Behind the circuit board of a data jack, this block backs eight upright wire contacts and keeps board and contacts in the housing. With y from the jack's face and z from the cable axis, the board's rear face is at y 18.9; it measures 11.6 x 12.8, with a 9.3 wide waist over the middle 5 mm and one corner cut by 1.4. The contacts are 0.46 thick, 7.1 tall, 3 wide at the foot and 1.8 at the tip, at x ±1.35 and ±4.05, zigzagging between 4.25 and 5.35 mm above and below the axis. The housing ends at y 19.4, is 11.9 wide inside and has side windows, 5 high, from y 13.6 to 15. Wires up to 1.4 mm thick are laid across the contacts by an organizer that may push with 135 N. A jaw's claw, 8.8 wide, needs the space above z 7.65. A latch's foot, 10.6 wide and from z 7.6 to 8.7, slides into the housing from behind, and the block must keep it there too. Make 1,000,000 a year, V-0, for -40 to 70 °C.

Zigzag contacts leave walls of only 0.5 to 0.7 beside their pockets and 0.3 between the funnels' mouths, and PA6 V0 fills these.

A plate 1.3 thick closes the housing's rear, with a notch for the claw. The notch is only 9.3 wide, so that the plate still stands behind 0.65 of the latch's foot at each end and keeps it in. Two towers rise from it to y 26.2, just past the contacts' tips. Funnels 3.4 wide lead the contacts into pockets 2.5 wide, where their tines can spread. Cross slots, 1.45 wide and 3.7 deep, let the wires down.

Two arms pass the board's waist and snap into the windows with barbs of 0.5. Rails press on the board's edges and are 0.04 too long on purpose: the plate bows slightly and holds the board without end play. The rails are broken where the contacts are soldered.

One key fills the board's cut corner. Another, between the towers, meets the organizer if that is turned over.

Openings in the plate let the mould form the barbs' backs without slides.

The part in FreeCAD (millimetres):

```python
"""IDC block."""

import math

import FreeCAD as App
import Part
from FreeCAD import Vector

DRAFT = 0.5
PLAY, CRUSH = 0.1, 0.02
FLANGE_W = 14.05
HOUSING_L = 19.4
WINDOW_Y = 13.6
WINDOW_L = 1.4
WINDOW_H = 5
JAW_W = 16.5
CLAW_W = 8.8
CLAW_Z = 8.3
CLAW_T = 0.65
BOARD_Y = 17.3
BOARD_T = 1.6
BOARD_H = 12.8
BOARD_KEY = 1.4
SOLDER_ROOM = 1.7
IDC_T = 0.46
IDC_PITCH, IDC_Z, IDC_JOG = 2.7, 4.8, 0.55  # each row zigzags, so that the wide bases pass each other
IDC_PLACES = [((k - 1.5) * IDC_PITCH, z - IDC_JOG * (-1) ** k) for z in (IDC_Z, -IDC_Z) for k in range(4)]
PLATE_Y, PLATE_T, PLATE_H = HOUSING_L + PLAY, 1.3, 17.2
TOWER_W, TOWER_T, TOWER_TOP, TOWER_SLOT, SLOT_DEPTH = 11.8, 3.1, 26.2, 1.45, 3.7
FUNNEL_W, FUNNEL_T, IDC_POCKET_W, RAIL_T, KEY_W, KEY_T, KEY_L = 3.4, 0.8, 2.5, 0.6, 2, 1.2, 3
ARM_X, ARM_T, ARM_H, BARB, BARB_Y = 5.85, 0.9, 4.4, 0.5, WINDOW_Y + WINDOW_L


def slab(x, z, width, height, radius=0):
    """Block as thick as the plate, centred on x and z, with rounded corners."""
    box = Part.makeBox(width, PLATE_T, height, Vector(x - width / 2, PLATE_Y, z - height / 2))
    if radius:
        corners = [e for e in box.Edges if abs(e.tangentAt(e.FirstParameter).y) > 0.9]
        box = box.makeFillet(radius, corners)
    return box


def tapered(x, z, width, height, y, end_y):
    """Block centred on x and z that narrows by the draft from y to end_y."""
    inset = abs(end_y - y) * math.tan(math.radians(DRAFT))
    low, high = (0, inset) if end_y > y else (inset, 0)
    x1, x2, z1, z2 = x - width / 2, x + width / 2, z - height / 2, z + height / 2
    return Part.makeWedge(
        x1 + low, min(y, end_y), z1 + low, z1 + high, x1 + high,
        x2 - low, max(y, end_y), z2 - low, z2 - high, x2 - high,
    )


def rectangle(x, z, width, height, y):
    """Rectangular wire across the jack, centred on x and z."""
    x1, x2, z1, z2 = x - width / 2, x + width / 2, z - height / 2, z + height / 2
    return Part.makePolygon([
        Vector(x1, y, z1), Vector(x2, y, z1), Vector(x2, y, z2), Vector(x1, y, z2), Vector(x1, y, z1),
    ])


foot_y, back_y, slot_y = BOARD_Y + BOARD_T - 2 * CRUSH, PLATE_Y + PLATE_T, TOWER_TOP - SLOT_DEPTH
tip_y = WINDOW_Y + PLAY

block = slab(0, 0, FLANGE_W, PLATE_H, 0.5)
for x in (FLANGE_W / 2, -FLANGE_W / 2):
    block = block.cut(slab(x, 0, FLANGE_W - 2 * (ARM_X - PLAY), WINDOW_H))
# room for the upper jaw's claw
block = block.cut(slab(0, CLAW_Z - CLAW_T - 2 * PLAY + PLATE_H / 2, CLAW_W + 5 * PLAY, PLATE_H, 0.3))

# Rails, broken at the IDCs' solder; the plate bows between them and the barbs, and holds the board on its ledges without end play
rail_z = (BOARD_H - RAIL_T) / 2
rails = []
for z in (rail_z, -rail_z):
    solder = [x for x, idc_z in IDC_PLACES if abs(idc_z - z) < SOLDER_ROOM / 2 + RAIL_T]
    starts = [-ARM_X] + [x + SOLDER_ROOM / 2 for x in solder]
    ends = [x - SOLDER_ROOM / 2 for x in solder] + [ARM_X]
    for start, end in zip(starts, ends):
        rails.append(tapered((start + end) / 2, z, end - start, RAIL_T, PLATE_Y, foot_y))

# Towers that back the IDCs
towers = [tapered(0, z, TOWER_W, TOWER_T, back_y, TOWER_TOP) for z in (IDC_Z, -IDC_Z)]
block = block.multiFuse(rails + towers).removeSplitter()

# Funnels lead the IDCs into pockets in which their tines are free to spread
widening = 2 * SLOT_DEPTH * math.tan(math.radians(DRAFT))
for x, z in IDC_PLACES:
    funnel = Part.makeLoft([
        rectangle(x, z, FUNNEL_W, FUNNEL_T, PLATE_Y),
        rectangle(x, z, IDC_POCKET_W, IDC_T + PLAY, slot_y),
    ], True, True)
    block = block.cut(funnel)
    for width, height in (IDC_POCKET_W, IDC_T + PLAY), (TOWER_SLOT, 2 * TOWER_T):
        block = block.cut(tapered(x, z, width + widening, height + widening, TOWER_TOP, slot_y))

# Snap arms
profile = [
    (ARM_X - ARM_T, tip_y), (ARM_X, tip_y), (ARM_X + BARB, BARB_Y - 0.3), (ARM_X + BARB, BARB_Y), (ARM_X, BARB_Y),
    (ARM_X - PLAY, PLATE_Y), (ARM_X - ARM_T - PLAY, PLATE_Y),
]
wire = Part.makePolygon([Vector(x, y, -ARM_H / 2) for x, y in profile + profile[:1]])
arm = Part.Face(wire).extrude(Vector(0, 0, ARM_H))
arm = arm.common(tapered(0, 0, JAW_W, ARM_H, PLATE_Y, tip_y))
arms = [arm, arm.mirror(Vector(0, 0, 0), Vector(1, 0, 0))]

# Keys: one fills the board's cut corner, one meets the organizer if that is turned over
x, z = ARM_X - PLAY, PLAY / 2 - BOARD_H / 2
corner = Part.makePolygon([
    Vector(x, PLATE_Y, z),
    Vector(x, PLATE_Y, z + BOARD_KEY - 2 * PLAY),
    Vector(x - BOARD_KEY + 2 * PLAY, PLATE_Y, z),
    Vector(x, PLATE_Y, z),
])
board_key = Part.Face(corner).extrude(Vector(0, -(PLATE_Y - BOARD_Y - 2 * PLAY), 0))
organizer_key = Part.makeBox(KEY_T, KEY_L, KEY_W, Vector(ARM_X - KEY_T - PLAY, back_y, -KEY_W / 2))

result = block.multiFuse(arms + [board_key, organizer_key]).removeSplitter()
Part.show(result)
```
